A pool cleaner collects its dirt in two lift-out baskets. Datum: the centre of the hull's inlet, on its top edge; x outward, y across, z up.

The inlet stands up from the hull's floor as a chimney, 24 x 144 mm outside with a 20 x 140 mm slot. The basket rests on it. The floor is at z = -33.5. Two filter panels, 236 x 139 x 2.5 mm, stand along the long walls from z = 5. A lid plate, 43.4 x 244.4 mm, lies at z = 144.5; its clips catch 16 mm below the rim's top, z = 147, at y = ±51. A flap over the slot needs five 3 mm holes at x = 14.5, y = 0, ±32 and ±64.

Room: x from -24 to 31 and y to ±127, and within y = ±100 out to x = 39, outside a roller tunnel of 51 mm radius about x = 74, z = -4. In it, ribs on the hull's floor, up to z = -21, centre the basket's foot, 35 x 240 mm about x = 2, with 0.4 mm of play a side.

A clogged cloth pushes outward with 0.05 bar. 40,000 a year.

The basket must hold dirt, let water out sideways and survive a blocked cloth. PP is tough, light and untroubled by chlorine.

The floor rises in a saddle over the chimney. At each end it drops into a sump, reaching z = -29, so that dirt slides away from the flap. Walls are 2 mm, and the outer one leans out toward the top, which uses the room above the tunnel and helps lifting.

Each long wall has eight windows, 23 x 118 mm, with 5 mm mullions. At 0.05 bar a mullion carries 28 x 118 x 0.005 = 16.5 N. A bare 5 x 2 mm strip would see about 73 MPa and fail. A rib 2.2 mm thick and 5.5 mm high brings that down to about 10 MPa. Near the tunnel the ribs taper away.

Alone, the rim is too weak for its share. The mullions' upper ends push it out with 8.3 N every 28 mm, or 0.3 N/mm, over the 241 mm between the end walls. Even with its ends built in, a rim 3.5 mm thick and 16 mm deep sees 0.3 x 241² / 12 / 32.7 = 44 MPa, where PP yields at about 30, and it bows out by centimetres. The clips are there to hold the lid down and can't be counted on to hold the rim in. So the lid plate's designer is asked for three lips on each long side, at y = 0 and ±75, 12 mm wide and 2.5 mm thick, that reach over the rim and 5 mm down its outer face, with 0.3 mm of play. They tie the two sides together, so that the rim spans 75 mm at most and sees 0.3 x 75² / 10 / 32.7, or about 5 MPa. The basket depends on them: under a lid plate without lips, a clogged cloth makes the rim yield. So the lid plate must have them before the basket is made. The rim's outer face is plain where they grip, and they stay within the room, from x = -21.3 to 32.3. The model draws only the basket, without the lid plate.

Small steps with fingers hold the panels' lower edges to the walls. The rim is 48 x 249 mm and 16 mm deep, so that the clips catch under it. A slide on each long side forms windows and ribs.

The model, in CadQuery:

```python
"""Filter basket. Drawn in the cleaner's own coordinates: the brief's datum lies at x = 82, y = 0, z = 50."""

import math
import cadquery as cq

DRAFT = 1.0
INLET_X, INLET_W, INLET_L, INLET_TOP = 82, 20, 140, 50
STUD_D = 3
FLAP_X = 96.5
FLAP_STUDS_Y = (-64, -32, 0, 32, 64)
BASKET_Z, BASKET_TOP, BASKET_WALL, FILTER_TOP = 21, 194.5, 2, 197
BASKET_IN, BASKET_OUT, BASKET_END = (66.5, 65), (101.5, 110), (120, 122.5)  # at the bottom and at the top
RIM_IN, RIM_OUT, RIM_END, RIM_TOP, RIM_LOW = 63.5, 111.5, 124.5, FILTER_TOP, 181
RIM_X = (RIM_IN + RIM_OUT) / 2
SADDLE_L, WINDOWS, WINDOW_PITCH, MULLION, WINDOW_LOW, WINDOW_HIGH, MULLION_RIB = 158, 8, 28, 5, 62, RIM_LOW - 1, 5.5
PANEL_LOW = 55
PANEL_T = 2.5
PANEL_H, PANEL_Z = BASKET_TOP - 0.5 - PANEL_LOW, (BASKET_TOP - 0.5 + PANEL_LOW) / 2
PANEL_FEET_Y = 77
BOTH = (-1, 1)


def tan(degrees):
    return math.tan(math.radians(degrees))


def pad(tip, root, w, h, r=0, draft=DRAFT, across=(1, 0, 0)):
    """A rib, pad or pocket: w (along across) by h at its tip, corners r, and wider toward its root by the draft."""
    way = cq.Vector(tip) - cq.Vector(root)
    grow = way.Length * tan(draft)
    outline = cq.Sketch().rect(w + 2 * grow, h + 2 * grow)
    if r:
        outline = outline.vertices().fillet(r + grow).reset()
    return cq.Workplane(cq.Plane(root, across, way)).placeSketch(outline).extrude(way.Length, taper=draft)


def prism(points, plane="XZ"):
    """An outline on the plane, drawn out 200 to both sides of it."""
    return cq.Workplane(plane).polyline(points).close().extrude(200, both=True)


def basket_at(sizes, z):
    return sizes[0] + (sizes[1] - sizes[0]) * (z - BASKET_Z) / (BASKET_TOP - BASKET_Z)


def basket_body(inset=0.0):
    """Its floor rises in a saddle over the hull's inlet, so that the catch slides off the flap into a sump at each end."""
    low, high = BASKET_Z + inset, BASKET_TOP - 1 + 3 * inset
    across = prism([(basket_at(x, z) + s * inset, z) for x, s, z in ((BASKET_IN, 1, low), (BASKET_OUT, -1, low), (BASKET_OUT, -1, high),
        (BASKET_IN, 1, high))])
    half = [(basket_at(BASKET_END, 250) - inset, 250), (basket_at(BASKET_END, 0) - inset, 0), (SADDLE_L / 2 + 6 + inset, 0),
        (SADDLE_L / 2 + inset, INLET_TOP + inset)]
    return across.intersect(prism(half + [(-y, z) for y, z in half[::-1]], "YZ"))


def panel_planes():
    """The basket's two long faces, each with its normal outward and its origin at the panel's middle."""
    return [cq.Plane((basket_at(x, PANEL_Z), 0, PANEL_Z), (0, s, 0), (s * (BASKET_TOP - BASKET_Z), 0, -s * (x[1] - x[0])))
        for x, s in ((BASKET_IN, -1), (BASKET_OUT, 1))]


def window_places():
    return [WINDOW_PITCH * (k - (WINDOWS - 1) / 2) for k in range(WINDOWS)]


def basket_openings(plane):
    z = (WINDOW_LOW + WINDOW_HIGH) / 2 - PANEL_Z
    return [pad(plane.toWorldCoords((y, z, -BASKET_WALL - 0.4)), plane.toWorldCoords((y, z, 1)),
        WINDOW_PITCH - MULLION, WINDOW_HIGH - WINDOW_LOW, 2, 8, plane.xDir) for y in window_places()]


def mullion_ribs(plane):
    """They carry a clogged panel."""
    low, high = WINDOW_LOW - PANEL_Z, WINDOW_HIGH - PANEL_Z
    belly = prism([(low - 6, -1), (low + 20, MULLION_RIB), (high - 24, MULLION_RIB), (high - 6, 1.4), (high + 3, 1.4), (high + 3, -1)],
        cq.Plane(plane.origin, plane.yDir, plane.xDir))
    return [pad(plane.toWorldCoords((y + WINDOW_PITCH / 2, 0, MULLION_RIB + 1)), plane.toWorldCoords((y + WINDOW_PITCH / 2, 0, -2)),
        2.2, 2 * PANEL_H, across=plane.xDir).intersect(belly) for y in window_places()[:-1]]


def panel_feet(plane):
    """Steps on the saddle, each with a finger that keeps the panel's lower edge at the wall."""
    s = round(plane.zDir.x)
    wall = basket_at(BASKET_OUT if s > 0 else BASKET_IN, PANEL_LOW) - s * BASKET_WALL
    section = [(-1, INLET_TOP + 1), (-1, PANEL_LOW), (PANEL_T - 0.1, PANEL_LOW), (PANEL_T + 0.4, PANEL_LOW + 3), (PANEL_T + 1.6, PANEL_LOW + 3),
        (PANEL_T + 2.2, INLET_TOP + 1)]
    steps = prism([(wall - s * x, z) for x, z in section])
    return [steps.intersect(pad((wall, t * PANEL_FEET_Y, PANEL_LOW + 4), (wall, t * PANEL_FEET_Y, INLET_TOP), 20, 2)) for t in BOTH]


wide = RIM_OUT - RIM_IN
# The rim stays plain outside, where the lid plate's lips tie its long sides together at y = 0 and 75 either way.
basket = (
    basket_body()
    .union(pad((RIM_X, 0, RIM_TOP), (RIM_X, 0, RIM_LOW), wide, 2 * RIM_END, 3, 0.5))
    .cut(basket_body(BASKET_WALL))
    .cut(pad((RIM_X, 0, BASKET_TOP), (RIM_X, 0, RIM_TOP + 1), wide - 4, 2 * RIM_END - 4, 1.5))
)
for plane in panel_planes():
    for opening in basket_openings(plane):
        basket = basket.cut(opening)
    for piece in mullion_ribs(plane) + panel_feet(plane):
        basket = basket.union(piece)

stud_holes = (
    cq.Workplane("XY", origin=(0, 0, INLET_TOP - 1))
    .pushPoints([(FLAP_X, y) for y in FLAP_STUDS_Y])
    .circle(STUD_D / 2)
    .extrude(4)
)
basket = basket.cut(pad((INLET_X, 0, INLET_TOP + 3), (INLET_X, 0, INLET_TOP - 1), INLET_W, INLET_L, 3)).cut(stud_holes)

result = basket
```
